- Supports a stainless tube from inside where an M8 eye bolt clamps it across its diameter.
- Tube: 25 mm outside, 1.5 mm wall, 720 mm long, open at the ends until last.
- Bolts stand 163 mm either side of the tube's middle, so the piece must be pushed in almost 200 mm from an end.
- The bolt passes through it and keeps it in place.
- The tube hangs at the tail of a drone: outdoors, with vibration.
- 120 needed a year. Weight here is welcome but not required.

It has to travel 200 mm down a tube and then sit tight enough to stop the wall from denting. A plain cylinder does both. I make it 21.7 mm in diameter for the 22 mm bore: loose enough to push in with a rod, close enough that the wall can move only a little before it is backed up.

The cross hole is 9 mm for the M8 bolt. The cylinder is 28 mm long, which leaves 9.5 mm of solid material on each side of the hole. Chamfers of 1 mm at both ends keep it from catching on the sawn edge of the tube, and either end may go first.

Printed PA12 needs no tool and won't rattle metal on metal. The load is plain compression, which a solid print takes well.

The part in CadQuery (millimetres):

```python
"""Crossbar core."""

import cadquery as cq

CLEAR = {3: 3.4, 4: 4.5, 5: 5.5, 6: 6.6, 8: 9}
POLE_D = 25
CROSSBAR_WALL = 1.5


# keeps the eye bolt from crushing the crossbar
core = (
    cq.Workplane("XY")
    .circle(POLE_D / 2 - CROSSBAR_WALL - 0.15)
    .extrude(28 / 2, both=True)
    .faces("<Z or >Z")
    .edges()
    .chamfer(1)
    .cut(cq.Workplane("YZ").circle(CLEAR[8] / 2).extrude(POLE_D, both=True))
)

result = core
```
